A long, thin polycarbonate hatch on a drone's back is held down only at its two ends, and a foam seal pushes up along each side with about 30 N. This part stiffens one side, and each hatch has one 54 to 57 mm either side of the centreline. It lies against the hatch's curved inner face between stations 564 and 1078. Under the hatch, a 34 mm tube crosses at station 614 with its top 23 mm below that face, and an 18 mm tube crosses at station 820 with its top 47 mm below. Cross ribs 18 mm deep meet it at stations 564, 735, 905 and 1075. Mass counts, and 80 are needed a year.

Depth is what stiffens a beam like this, so it is a flat strip on edge, laser-cut from 3 mm birch plywood. The laser also cuts the top edge to the hatch's curve along its length. But it cuts square, and the hatch slopes down outboard, so only the outboard corner touches and a gap of 1 to 1.5 mm is left at the inboard one. Bond it with a two-part polyurethane adhesive that stays flexible. It fills that wedge along the full 514 mm, and it gives when the hatch warms by 40 °C in the sun and grows about 1.2 mm more than the birch; stiff epoxy would crack loose from the ends.

The strip is 36 to 38 mm deep from station 720 to 930, where the hatch would bow most. Before the holes are cut, that is eight to nine times as stiff as 18 mm. Further forward it is only 18 to 19 mm deep, because it has to pass over the 34 mm tube; about 5 mm is left between them. Over the 18 mm tube the full depth still clears by about 9 mm. Toward the rear end, where the bending fades, it tapers back to 18 mm.

Seven 20 mm holes lighten the deep part. They leave 8 mm above and 8 to 10 mm below. With 30 N spread along the strip, the highest stress is about 6 MPa, where it is only 18 mm deep.

CAD program (FreeCAD, mm):

```python
"""Hatch stringer, laid flat: X is the station, Y the height above the ground and Z the thickness."""

import math
import FreeCAD as App
import Part
from FreeCAD import Vector

HULL_WALL = 1.2
PLY = 3
GLUE = 0.1
HULL = [(85, 46, 272, 364, 2.0, 2.0), (140, 74, 256, 388, 2.3, 2.1), (260, 106, 232, 422, 2.5, 2.5), (400, 122, 217, 445, 2.5, 3.0),
        (570, 127, 214, 455, 2.5, 3.2), (740, 125, 215, 454, 2.5, 3.2), (900, 117, 223, 446, 2.5, 3.0), (1090, 100, 238, 428, 2.4, 2.6),
        (1240, 84, 251, 413, 2.3, 2.4), (1415, 66, 263, 395, 2.2, 2.2), (1600, 49, 282, 378, 2.1, 2.1), (1790, 30, 304, 362, 2.0, 2.0),
        (1835, 19, 312, 346, 2.0, 2.0), (1852, 7, 320, 335, 2.0, 2.0)]
HULL_DRAFT = 0.025  # crown and keel lean from the seam
HATCH_RISE = 0.15
STRINGER_X, STRINGER = 54, [(564, 19), (635, 18), (720, 36), (930, 36), (1078, 18)]
HATCH_RIB_Y = (564, 735, 905, 1075)


def between(rows, y):
    """The values of a table at any station, on curves that never overshoot its rows."""
    k = min(max(sum(r[0] <= y for r in rows) - 1, 0), len(rows) - 2)

    def rate(i, j):
        return (rows[i + 1][j] - rows[i][j]) / (rows[i + 1][0] - rows[i][0])

    def slope(i, j):
        if i in (0, len(rows) - 1):
            return 1.3 * rate(min(i, len(rows) - 2), j)
        p, q = rate(i - 1, j), rate(i, j)
        return 2 * p * q / (p + q) if p * q > 0 else 0
    h = rows[k + 1][0] - rows[k][0]
    t = (y - rows[k][0]) / h
    return [(1 + 2 * t) * (1 - t)**2 * rows[k][j] + t * (1 - t)**2 * h * slope(k, j) + t * t * (3 - 2 * t) * rows[k + 1][j] + t * t * (t - 1) * h * slope(k + 1, j) for j in range(1, len(rows[0]))]


def hull_row(y):
    """Half width, keel, crown and fullness."""
    return between(HULL, y)


def hull_point(y, turn, inset=0.0):
    """A point of the skin; turn runs over the port side from the crown (0) to the keel (180)."""
    def on(y, turn):
        w, z0, z1, above, below = hull_row(y)
        s, c = math.sin(math.radians(turn)), math.cos(math.radians(turn))
        n = above if c > 0 else below
        r = (abs(s)**n + abs(c)**n)**(-1 / n)
        return Vector(w * r * s, y, (z0 + z1) / 2 + ((z1 - z0) / 2 - HULL_DRAFT * w * r * abs(s)) * r * c)
    if not inset:
        return on(y, turn)
    normal = (on(y, turn + 0.01) - on(y, turn - 0.01)).cross(on(y + 0.01, turn) - on(y - 0.01, turn))
    normal.normalize()
    return on(y, turn) - Vector(normal.x, 0, normal.z) * (inset / (1 - normal.y**2))


def hull_height(x, y, side, inset=0.0):
    """Height of the skin over (side 1) or under (-1) a place in plan."""
    near, far = 90 - 90 * side, 90
    for _ in range(20):
        middle = (near + far) / 2
        near, far = (middle, far) if hull_point(y, middle, inset).x < abs(x) else (near, middle)
    return hull_point(y, near, inset).z


def punch(part, places, d):
    """Round holes through a flat piece."""
    return part.cut([Part.makeCylinder(d / 2, 2 * PLY, Vector(x, y, -PLY)) for x, y in places])


def plate(face, t):
    """A flat piece, cut from sheet; its middle lies at z = 0."""
    upper = face.extrude(Vector(0, 0, t / 2))
    lower = face.extrude(Vector(0, 0, -t / 2))
    return upper.fuse(lower).removeSplitter()


def under_hatch(x, y):
    return hull_height(x, y, 1, HULL_WALL - HATCH_RISE + GLUE)


def make_hatch_stringer():
    (y0, _), (y1, _) = STRINGER[0], STRINGER[-1]
    top = [Vector(y, under_hatch(STRINGER_X + PLY, y), 0) for y in (y1 + (y0 - y1) * k / 16 for k in range(17))]
    bottom = [Vector(y, under_hatch(STRINGER_X + PLY, y) - depth, 0) for y, depth in STRINGER]
    sides = Part.makePolygon([top[-1], *bottom, top[0]])
    curve = Part.BSplineCurve()
    curve.interpolate(top)
    face = Part.Face(Part.Wire([*sides.Edges, curve.toShape()]))
    holes = [(y, under_hatch(STRINGER_X + PLY, y) - STRINGER[2][1] / 2) for y in (*range(HATCH_RIB_Y[1] + 22, HATCH_RIB_Y[2] - 15, 26), HATCH_RIB_Y[2] + 22)]
    return punch(plate(face, PLY), holes, 20)


result = make_hatch_stringer()
Part.show(result)
```
